This arm carries one rotor of a six-rotor drone, 25 N upward at full thrust, and comes off by hand: once the undercarriage is off, it swings 90° down about its inner pin and unhooks. Measure radii from the aircraft's centre and heights from the lower frame board's top. The root fits between cheeks 40.2 mm apart, under a board at height 21. It holds a 4 mm cross pin at radius 93, height 6, and a 3 mm one at 108, height 14.5. Two power contacts sit at radius 119, 12.7 mm off the middle, and a signal block at 98. At radius 160 an undercarriage knob, with a 7 mm stem and a paddle 16 × 2.6 mm, whose underside narrows to a keel 0.6 mm wide with flanks at 35° to the horizontal, passes up through the arm and is turned across; its 12 mm sleeve bears at height −5. The motor pod centres on radius 401.5, height 44, leaning 8° inward, on four silicone gaskets in a 44 mm square, whose waists are 6.2 mm across when fitted and 10 mm long; their uneven ends lean the pod another 3° sideways. A 1 mm aluminium plate, bonded to the root with epoxy and screwed on, closes the underside over three wires. Make 6,000 a year.

Root, beam and pod ring all have awkward shapes, and 6,000 a year pays for a mould that makes them in one piece. I choose PA6-GF30, with the parting plane at mid-height and mostly 1° of draft.

The beam is 13 mm high and widens from 24 mm at the pod to 40 at the root, as the bending grows. Its side walls are about 4 mm, with a lattice of 2 mm ribs between them. Below the lattice runs a channel for the wires. The aluminium plate closes it and works as the lower flange: where the beam meets the deep root it pulls with 25 × 229 / 11 ≈ 520 N. It therefore runs on over a shelf inside each root wall, where six of its ten screws bite. A 6 mm radius eases that step.

A keyhole passes the knob's paddle, and a groove 0.6 mm deep across it keeps the paddle turned. Both pin holes are reamed 0.03 mm under size, to hold their pins.

The part in CadQuery (millimetres):

```python
"""Arm. Lattice beam with the root at -x and the pod's ring round the origin. The wires lie in the channel between the ribs and the cover, whose prongs lie on a shelf inside each wall of the root.
The arm's x rises 8° outward, and its z = 0 is the parting plane. Heights such as HINGE_Z count from the ground, with the lower board's top at DECK_Z = 386; on_beam turns them, and radii from the aircraft's centre, into the arm's x and z."""

import math
import cadquery as cq

DRAFT = 1
PIN_TIGHT = 0.03
MOTOR_R, MOTOR_Z = 400, 441  # the motor's mounting face
DIHEDRAL = 8
ARM_LENGTH, POD_R, POD_BORE = 350, 30, 26.4
ROOT_X, NECK_X = POD_R - ARM_LENGTH, -44
ROOT_W, TIP_W, BEAM_H, ARM_WALL, ROOT_WALL = 40, 24, 13, 4, 3
ARM_COVER_X = (-253, -46)
ARM_SCREW_X = (-138.5, -52)
PILOT_D = 1.75
SHELF_X, SHELF_Y, SHELF_T, SHELF_SCREW_AT = (-212, -200), 10, 3, [(-248.5, 12.6), (-237, 12.6), (-215, 14)]
STEP_R = 6  # where the beam leaves the deep root
PARTING_DROP = 8  # under the motor's mounting face
RIM_TOP, RING_TOP, RING_BOTTOM, EAR_H, EAR_D = 3.6, 2, -5.2, 10, 11  # the ring is lower at its ears
LATTICE_FROM, LATTICE_TO, LATTICE_BAYS, LATTICE_RIB = -230, -47, 6, 2
HINGE_R = 93
HINGE_Z = 392
HINGE_D = 4
CATCH_Z, CATCH_D = 400.5, 3
CONTACT_X, CONTACT_Y, CONTACT_Z = -284, 12.7, 8.5
POGO_X, POGO_Z = -305, 6
KNOB_R, SKIRT_Z, STEM_D, PADDLE_T = 160, 381, 7, 2.6
DETENT = 0.6
DETENT_FLAT = 0.6
DETENT_SLOPE = 35
POST_AT = 22
POSTS = [(x * POST_AT, y * POST_AT) for y in (1, -1) for x in (1, -1)]
GASKET_HOLE = 6.2
BOTTOM_Z, BOARD_T, FRAME_GAP = 384, 2, 21
DECK_Z = BOTTOM_Z + BOARD_T
ROOF_Z = DECK_Z + FRAME_GAP
BUCKLE_R = 108
BEAM = cq.Location((MOTOR_R, 0, MOTOR_Z), (0, 1, 0), -DIHEDRAL) * cq.Location((0, 0, -PARTING_DROP))


def on_beam(r, z):
    """A radius and a height as x and z of the arm."""
    p = (BEAM.inverse * cq.Location((r, 0, z))).toTuple()[0]
    return p[0], p[2]


def outline(points):
    return cq.Sketch().face(cq.Wire.makePolygon(points, close=True))


def oblong(x, y, r=0):
    """A rectangle with corners of radius r."""
    sketch = cq.Sketch().push([(sum(x) / 2, sum(y) / 2)]).rect(abs(x[1] - x[0]), abs(y[1] - y[0])).reset()
    return sketch.vertices().fillet(r) if r else sketch


def spots(places, d):
    return cq.Sketch().push(places).circle(d / 2)


def drafted(faces, start, end, angle=DRAFT):
    """A prism from height start to height end, narrowing toward end."""
    prism = cq.Workplane().newObject(list(faces)).extrude(abs(end - start), taper=angle)
    if end < start:
        prism = prism.mirror("XY")
    return prism.translate((0, 0, start))


def beam_half_width(x):
    return min(ROOT_W, TIP_W + (ROOT_W - TIP_W) * (x - NECK_X) / (LATTICE_FROM - NECK_X)) / 2


def both_sides(points):
    return [(x, -y) for x, y in points] + points[::-1]


SHELF_SCREWS = [(x, way * y) for x, y in SHELF_SCREW_AT for way in (1, -1)]
ARM_SCREWS = SHELF_SCREWS + [(x, way * (beam_half_width(x) - 2.9)) for x in ARM_SCREW_X for way in (1, -1)]
KNOB_X = on_beam(KNOB_R, (ROOF_Z + SKIRT_Z) / 2)[0]


def detent_flank(rise):
    """Half the width of the knob's keel, and of its groove, so far above the flat."""
    return DETENT_FLAT / 2 + rise / math.tan(math.radians(DETENT_SLOPE))


def inner(x):
    return beam_half_width(x) - ARM_WALL


def lattice_windows():
    lattice = outline(both_sides([(x, inner(x)) for x in (LATTICE_FROM, LATTICE_TO)]))
    steps = [LATTICE_FROM + (LATTICE_TO - LATTICE_FROM) * k / LATTICE_BAYS for k in range(LATTICE_BAYS + 1)]
    for a, b in zip(steps, steps[1:]):
        for way in (1, -1):
            y0, y1 = way * (inner(a) + 1), -way * (inner(b) + 1)
            lattice = lattice.push([((a + b) / 2, (y0 + y1) / 2)]).rect(
                math.hypot(b - a, y1 - y0) + 2, LATTICE_RIB, angle=math.degrees(math.atan2(y1 - y0, b - a)), mode="s"
            )
    return list(lattice.reset().clean().vertices().fillet(0.8))


drilled = True

top, swing = ROOF_Z - 0.05, ROOF_Z - 0.05 - HINGE_Z
windows = [face for face in lattice_windows() if face.Center().x > SHELF_X[0]]
shelf_windows = [face for face in lattice_windows() if face.Center().x < SHELF_X[0]]
root_windows = [oblong((ROOT_X + ROOT_WALL, KNOB_X - 13.5), (-5.4, 5.4), 1)]
for way in (1, -1):
    root_windows.append(oblong((ROOT_X + ROOT_WALL, KNOB_X - 15), (way * 8.2, way * 17.2), 1))
    root_windows.append(oblong((NECK_X - 0.5, NECK_X + 7), (way * 1.2, way * 7.6), 1))
shelf = [(ARM_COVER_X[0], inner(KNOB_X) + 1), (ARM_COVER_X[0], SHELF_Y + 2), (ARM_COVER_X[0] + 2, SHELF_Y), (SHELF_X[0], SHELF_Y), (SHELF_X[1], inner(SHELF_X[1]) + 1), (LATTICE_FROM, inner(KNOB_X) + 1)]

# the knob's paddle passes along the arm and drops into a groove across it
paddle_x, paddle_y = 21 / 2, (PADDLE_T + 1) / 2
stem_r = (STEM_D + 0.7) / 2
stem_x = 11.5 / 2 - stem_r
meet_x = stem_x + math.sqrt(stem_r**2 - paddle_y**2)
mid_angle = (math.asin(paddle_y / stem_r) + math.pi / 2) / 2
mid_x, mid_y = stem_x + stem_r * math.cos(mid_angle), stem_r * math.sin(mid_angle)
slot = cq.Sketch().face(
    cq.Workplane(origin=(KNOB_X, 0, 0))
    .moveTo(paddle_x, -paddle_y)
    .lineTo(paddle_x, paddle_y)
    .lineTo(meet_x, paddle_y)
    .threePointArc((mid_x, mid_y), (stem_x, stem_r))
    .lineTo(-stem_x, stem_r)
    .threePointArc((-mid_x, mid_y), (-meet_x, paddle_y))
    .lineTo(-paddle_x, paddle_y)
    .lineTo(-paddle_x, -paddle_y)
    .lineTo(-meet_x, -paddle_y)
    .threePointArc((-mid_x, -mid_y), (-stem_x, -stem_r))
    .lineTo(stem_x, -stem_r)
    .threePointArc((mid_x, -mid_y), (meet_x, -paddle_y))
    .close()
    .val()
)
disc = cq.Sketch().circle(POD_R)
ears = spots(POSTS, EAR_D)
bore = cq.Sketch().circle(POD_BORE + 0.1)
bosses = spots([(CONTACT_X, way * CONTACT_Y) for way in (1, -1)], 5.4)
side = (
    cq.Sketch()
    .face(
        cq.Workplane()
        .polyline([
            on_beam(HINGE_R - swing, HINGE_Z), on_beam(HINGE_R - swing, DECK_Z + 0.5), on_beam(KNOB_R - 12, DECK_Z + 0.5), on_beam(KNOB_R - 11, SKIRT_Z),
            on_beam(KNOB_R + 13, SKIRT_Z), (KNOB_X + 15, -BEAM_H / 2), (NECK_X, -BEAM_H / 2), (NECK_X + 10, RING_BOTTOM), (POD_R + 5, RING_BOTTOM), (POD_R + 5, RIM_TOP),
            (NECK_X + 12, RIM_TOP), (NECK_X, BEAM_H / 2), (LATTICE_FROM + 12, BEAM_H / 2), on_beam(KNOB_R + 8, top), on_beam(HINGE_R, top),
        ])
        .threePointArc(on_beam(HINGE_R - swing * math.sqrt(0.5), HINGE_Z + swing * math.sqrt(0.5)), on_beam(HINGE_R - swing, HINGE_Z))
        .close()
        .val()
    )
    .vertices(cq.selectors.NearestToPointSelector((KNOB_X + 15, -BEAM_H / 2, 0)))
    .fillet(STEP_R)
)
plan = outline(both_sides([(ROOT_X, ROOT_W / 2), (LATTICE_FROM, ROOT_W / 2), (NECK_X, TIP_W / 2), (-20, TIP_W / 2 - 1)]))
channel = outline(both_sides([(ROOT_X + ROOT_WALL - 0.2, 17.7), (KNOB_X - 15, 17.7), (KNOB_X - 13, inner(KNOB_X) + 0.5), (LATTICE_FROM, inner(KNOB_X) + 0.5), (NECK_X, inner(NECK_X) + 0.5), (-15, inner(NECK_X) - 0.6)]))
groove = [on_beam(KNOB_R + way * detent_flank(rise), top - DETENT + rise) for way, rise in ((-1, 0), (1, 0), (1, 1), (-1, 1))]

arm = drafted(plan, 0, 21).union(drafted(disc, 0, 21))
arm = arm.union(drafted(plan, 0, -21)).union(drafted(disc, 0, -21))
arm = arm.cut(drafted(channel, -22, 0))
arm = arm.union(drafted(oblong((KNOB_X - 13.4, KNOB_X + 13.4), (-6.2, 6.2), 2), 0, -21))
for way in (1, -1):  # the root's ribs at full depth, after a gap for the signal lead
    rib = [(POGO_X + 7, 5.3), (KNOB_X - 19, 5.3), (KNOB_X - 11, 3), (KNOB_X - 11, 5.8), (KNOB_X - 19, 8.1), (POGO_X + 7, 8.1)]
    arm = arm.union(drafted(outline([(x, way * y) for x, y in rib][::way]), 0, -21))
    arm = arm.union(drafted(outline([(x, way * y) for x, y in shelf][::way]), 0, -BEAM_H / 2))
arm = arm.intersect(cq.Workplane("XZ").placeSketch(side).extrude(POD_R + 5, both=True))
arm = arm.cut(drafted(windows, BEAM_H / 2 + 2, -0.2))
for window in root_windows:
    arm = arm.cut(drafted(window, 20, -0.01, 0.75))

# The windows beside the knob and in the first bay, which reach down to the shelves.
arm = arm.cut(drafted(shelf_windows, BEAM_H / 2 + 2, SHELF_T - BEAM_H / 2))
for way in (1, -1):
    arm = arm.cut(drafted(oblong((KNOB_X - 12.5, KNOB_X + 11.5), (way * 6.3, way * (ROOT_W / 2 - ARM_WALL)), 1), 12, SHELF_T - BEAM_H / 2))

for start in (12, -21):
    arm = arm.cut(drafted(slot, start, 0, 0.6))
    arm = arm.cut(drafted(bore, start / 3, 0))
arm = arm.cut(cq.Workplane("XZ").polyline(groove).close().extrude(8, both=True))
arm = arm.cut(drafted(spots(POSTS, EAR_D + 1), RIM_TOP + 1, RING_TOP))
arm = arm.union(drafted(spots(ARM_SCREWS[len(SHELF_SCREWS):], 5), 0, -BEAM_H / 2))
arm = arm.union(drafted(spots(SHELF_SCREWS, 4.7), SHELF_T - BEAM_H / 2, 1.2))
arm = arm.cut(cq.Workplane(origin=(0, 0, -BEAM_H / 2)).pushPoints(ARM_SCREWS).circle(PILOT_D / 2).extrude(6.2))
for end in (RING_TOP, RING_TOP - EAR_H):
    arm = arm.union(drafted(ears, 0, end))
arm = arm.cut(cq.Workplane(origin=(0, 0, RING_TOP)).pushPoints(POSTS).circle(GASKET_HOLE / 2).extrude(-EAR_H))
arm = arm.union(drafted(oblong((POGO_X - 1.5, POGO_X + 1.5), (-6.5, 6.5)), 0, POGO_Z))
arm = arm.union(drafted(bosses, 0, CONTACT_Z))
for way in (1, -1):
    arm = arm.union(drafted(oblong((ROOT_X + 2, ROOT_X + 15), (way * 5.4, way * 8.2)), 0, -2.5))  # deepens the ribs under the hinge pin
    arm = arm.union(drafted(oblong((CONTACT_X - 1.1, CONTACT_X + 1.1), (way * 7, way * 18.5)), 0, CONTACT_Z - 0.5))
    arm = arm.cut(cq.Workplane(origin=(CONTACT_X, way * CONTACT_Y, CONTACT_Z)).circle(PILOT_D / 2).extrude(-7))
if drilled:
    for (x, z), d in ((on_beam(HINGE_R, HINGE_Z), HINGE_D), (on_beam(BUCKLE_R, CATCH_Z), CATCH_D)):
        arm = arm.cut(cq.Workplane("XZ", origin=(x, 0, z)).circle((d - PIN_TIGHT) / 2).extrude(ROOT_W, both=True))

result = arm
```
